This is the housing of a magnetic switch that lies flush in a T-groove of an air cylinder; 60,000 a year. Heights run from the groove's floor, lengths from the nose. The groove is 6.6 mm wide with 0.4 mm floor radii, 4.8 mm wide at the mouth, and 4.5 mm deep with 1 mm lips. An M2.5 clamp nut, 4.2 x 6.2 x 2 mm, is centred at 2.1 mm with its top at 3.5 mm; its screw, with a 3 mm head, pushes on the floor and lifts the switch 0.3 mm. A board of 10 x 4.4 x 0.8 mm starts at 5.7 mm with its top at 2.6 mm. Parts on it rise 0.9 mm above, and a lamp at 10 mm must show through a 3.2 x 2.2 mm window. A 3.4 mm lead leaves at the rear, its axis at 2.2 mm, on a bush with 5.2 mm wide ears that take a 20 N pull. The inside is filled with resin to IP67.

With walls well under 1 mm and a clamp load at the nose, the case is moulded in 30 % glass-filled PBT, round the nut, which then cannot turn. The nut's front and sides stay bare, so until the screw passes through roof, nut and foot, only the plastic's grip keeps it from sliding out at the nose. The case is 19 mm long. The top is about 4.4 mm wide to pass the mouth; flanks 6.3 mm wide reach under the lips to 3.35 mm. The underside sits at 0.3 mm when clamped, with 0.3 mm chamfers that clear the groove's floor radii once the switch is loosened.

The pocket is open below, so board, lead and resin all go in from one side. A ledge at 2.6 mm stops the board. Above it a vault 3.3 mm wide clears the parts and leaves a 0.7 mm roof. The vault runs past both ends of the board, by 0.7 and 1.1 mm, so resin can enter at one and air leave at the other.

At the rear a wider pocket traps the bush's ears, and an arch squeezes its neck. Draft is 1° on the outer sides.

The part in CadQuery (millimetres):

```python
"""Switch case. Moulded round its nut, which lies between the roof and the foot of the nose; the screw passes through all three."""

import math
import cadquery as cq

EDGE = 0.2  # edge break
LEAD_IN = 0.3
GROOVE_DEPTH = 4.5
GROOVE_LIP = 1
SWITCH_LENGTH, SWITCH_WIDTH = 19, 4.5
DRAFT = 1
LIFT = 0.3  # the screw jacks the case so far off the floor; loosened, it drops and slides
FOOT_CHAMFER = 0.3  # the case's lower edges clear the radii of the groove's floor
FLANK_AT, FLANK_WIDTH, FLANK_HEIGHT = 5, 6.3, 3.35  # flanks under the groove's lips
POCKET_FROM, POCKET_WIDTH, POCKET_LEDGE = 5.6, 4.7, 2.6
VAULT_FROM, VAULT_WIDTH, VAULT_HEIGHT = 5, 3.3, 3.8  # room over the board, open past both its ends
SCREW_AT = 2.1
SCREW_HEAD_D = 3
SCREW_THREAD = 2.5
NUT_LENGTH, NUT_SPAN, NUT_T, NUT_R = 2 * SCREW_AT, 6.2, 2, 0.8  # moulded into the nose
NUT_SINK = 0.25  # countersink that takes the thread's run-out
NUT_AT = GROOVE_DEPTH - GROOVE_LIP - NUT_T
PLAY = 0.05
BOND_LINE = 0.1  # round the window
WINDOW_AT, WINDOW_LENGTH, WINDOW_WIDTH, WINDOW_R = 10, 3.2, 2.2, 0.3
LEAD_D = 3.4
BUSH_AT, BUSH_NECK = 16.8, 4  # the sheath ends at the bush's inner face
EAR_LENGTH, EAR_SPAN = 1.2, 5.2  # the bush's ears, ahead of the case's rear wall
ARCH_LEAN = 3  # sides of the way out for lead and bush, which squeeze its neck
BOARD_T = 0.8
BOARD_Z = POCKET_LEDGE - BOARD_T
LEAD_Z = BOARD_Z + BOARD_T / 2


def strip(start, end, width, radius):
    """A rounded rectangle on the case's underside, from start to end along the switch."""
    outline = cq.Sketch().rect(end - start, width).vertices().fillet(radius)
    return cq.Workplane("XY", origin=((start + end) / 2, 0, LIFT)).placeSketch(outline)


def arch(at, radius):
    """The lead's way across the switch, open below."""
    lean = math.radians(ARCH_LEAN)
    spring = (radius * math.cos(lean), LEAD_Z + radius * math.sin(lean))
    foot = spring[0] + (spring[1] - LIFT) * math.tan(lean)
    return (
        cq.Workplane("YZ", origin=(at, 0, 0))
        .moveTo(*spring)
        .lineTo(foot, LIFT)
        .lineTo(-foot, LIFT)
        .lineTo(-spring[0], spring[1])
        .threePointArc((0, LEAD_Z + radius), spring)
        .close()
    )


def switch_pocket():
    """The room in the case, open below: a ledge for the board, a vault over its parts, and the seat of the lead's bush."""
    return (
        strip(POCKET_FROM, BUSH_AT + 2 * LEAD_IN, POCKET_WIDTH, LEAD_IN).extrude(POCKET_LEDGE - LIFT, taper=DRAFT / 2)
        .union(strip(VAULT_FROM, BUSH_AT, VAULT_WIDTH, LEAD_IN).extrude(VAULT_HEIGHT - LIFT, taper=DRAFT))
        .union(strip(BUSH_AT, BUSH_AT + EAR_LENGTH, EAR_SPAN, EDGE).extrude(POCKET_LEDGE - LIFT, taper=DRAFT / 2))
        .union(strip(BUSH_AT, SWITCH_LENGTH + 1, BUSH_NECK, EDGE).extrude(LEAD_Z - LIFT, taper=ARCH_LEAN))
        .union(arch(BUSH_AT - LEAD_IN, LEAD_D / 2 + PLAY).extrude(SWITCH_LENGTH - BUSH_AT + 1))
    )


def make_switch_nut():
    """Its wings reach under the groove's lips."""
    return (
        cq.Workplane("XY")
        .box(NUT_LENGTH, NUT_SPAN, NUT_T, centered=(True, True, False))
        .edges("|Z")
        .fillet(NUT_R)
        .faces(">Z")
        .workplane(origin=(0, 0, NUT_T))
        .cskHole(SCREW_THREAD, SCREW_THREAD + 2 * NUT_SINK, 90)
    )


pocket, nut = switch_pocket(), make_switch_nut()
nose_end = cq.Workplane("YZ").rect(2 * FLANK_WIDTH, 4 * GROOVE_DEPTH).extrude(-2)
foot_chamfers = (
    cq.Workplane("YZ", origin=(0, 0, LIFT))
    .rarray(FLANK_WIDTH, 1, 2, 1)
    .polygon(4, 2 * FOOT_CHAMFER)
    .extrude(SWITCH_LENGTH)
)
window = (
    cq.Workplane("XY", origin=(WINDOW_AT, 0, VAULT_HEIGHT))
    .box(
        WINDOW_LENGTH + 2 * BOND_LINE,
        WINDOW_WIDTH + 2 * BOND_LINE,
        GROOVE_DEPTH - VAULT_HEIGHT,
        centered=(True, True, False),
    )
    .edges("|Z")
    .fillet(WINDOW_R)
)

case = (
    strip(-1, SWITCH_LENGTH, SWITCH_WIDTH, LEAD_IN).extrude(GROOVE_DEPTH - LIFT, taper=DRAFT)
    .union(strip(FLANK_AT, SWITCH_LENGTH, FLANK_WIDTH, LEAD_IN).extrude(FLANK_HEIGHT - LIFT, taper=DRAFT))
    .union(strip(-1, SWITCH_LENGTH, FLANK_WIDTH, LEAD_IN).extrude(NUT_AT - LIFT, taper=DRAFT))
    .cut(nose_end)
    .cut(foot_chamfers)
    .cut(pocket)
    .cut(nut.translate((SCREW_AT, 0, NUT_AT)))
    .faces(">Z")
    .workplane(origin=(SCREW_AT, 0, GROOVE_DEPTH))
    .cboreHole(SCREW_THREAD + 4 * PLAY, SCREW_HEAD_D + 4 * PLAY, GROOVE_LIP + NUT_T / 2, GROOVE_DEPTH)
    .cut(window)
)

result = case
```
